- Holds a spray gun to the side of a steel bracket on a robot.
- Zero is the bracket's outer face; the gun hangs on the inner side, and sizes run that way.
- Bracket: 4 mm thick, with a 12.4 mm hole.
- An M12 x 1 nut, 6 mm high, lies against the inner side.
- Gun: its block reaches from 11.5 to 35.5 and has a 10 mm cross hole. An M6 clamp screw enters that hole from the side, at 23.5.
- The gun with its fittings weighs 0.36 kg. Allow a hose tug of 50 N, 47 mm from the stud's axis. The gun must not swing round.
- Water-borne paint and cleaning water reach it.
- 300 a year.

Wet paint and a nut that must come undone call for stainless steel, and 303 turns well. The loads are small: 50 N at the gun's middle, 13.5 mm from the nut, bends the 10 mm pin to about 7 MPa. Pulling along the stud, 47 mm from its axis, the hose bends it to about 24 MPa, and 303 yields at about 200.

A 21 mm head bears on the bracket's outer face, and the M12 x 1 thread passes through to the nut. The thread is relieved for 2 mm under the head so that the head seats flat. It ends 0.3 mm past the nut, and a plain 9.95 mm pin carries on to 36 mm, through the whole gun block.

On a round pin only the clamp screw's friction would hold the gun against the hose's 2.4 N m. Two flats, each 1 mm deep and 12 mm long, are milled at the clamp screw's place, so the screw presses on a flat. They are 8 mm apart, which also lets a spanner hold the stud while the nut is tightened. The head can then stay round. In the bracket's round hole only the nut's grip keeps the stud from turning, so tighten it to 20 N m: that presses with about 8 kN, and at a friction of 0.15 the head alone holds about 10 N m.

CAD program (CadQuery, mm):

```python
"""Gun stud. z = 0 is the bracket's outer face and the gun lies toward -z, so the brief's sizes are negative here.
BRACKET_Y and GUN_Y are the distances of that face and of the clamp screw from the axis of the robot's tool flange."""

import cadquery as cq

FIT = 0.025  # off the radius of a pilot
SHEET = 4
BRACKET_Y = 30.5
STUD_R = 5
STUD_THREAD = 12
STUD_LENGTH = 36
STUD_HEAD_R, STUD_TIP_R, STUD_HEAD, STUD_FLOOR, STUD_FLAT, STUD_FLAT_LENGTH = 10.5, 7.5, 9, 4, 1, 12
NUT_HEIGHT = 6
GUN_Y = 7

STUD_THREAD_END = SHEET + NUT_HEIGHT + 0.3
STUD_FLAT_Z = GUN_Y - BRACKET_Y

gun_stud_section = [
    (0, STUD_FLOOR),
    (STUD_R, STUD_FLOOR),
    (STUD_R, STUD_HEAD - 0.3),
    (STUD_R + 0.3, STUD_HEAD),
    (STUD_TIP_R, STUD_HEAD),
    (STUD_HEAD_R, 2),
    (STUD_HEAD_R, 0),
    (STUD_THREAD / 2 - 0.8, 0),
    (STUD_THREAD / 2 - 0.8, -2),
    (STUD_THREAD / 2, -2),
    (STUD_THREAD / 2, -STUD_THREAD_END + 0.6),
    (STUD_THREAD / 2 - 0.6, -STUD_THREAD_END),
    (STUD_R - FIT, -STUD_THREAD_END),
    (STUD_R - FIT, -STUD_LENGTH + 0.8),
    (STUD_R - FIT - 0.8, -STUD_LENGTH),
    (0, -STUD_LENGTH),
]

# flats for an 8 mm spanner and the gun's clamp screw
flats = (
    cq.Workplane("XY", origin=(0, 0, STUD_FLAT_Z))
    .rarray(2 * (STUD_R - STUD_FLAT + 1), 1, 2, 1)
    .box(2, 2 * STUD_R, STUD_FLAT_LENGTH)
)

result = (
    cq.Workplane("XZ")
    .polyline(gun_stud_section)
    .close()
    .revolve(360, (0, 0, 0), (0, 1, 0))
    .cut(flats)
)
```
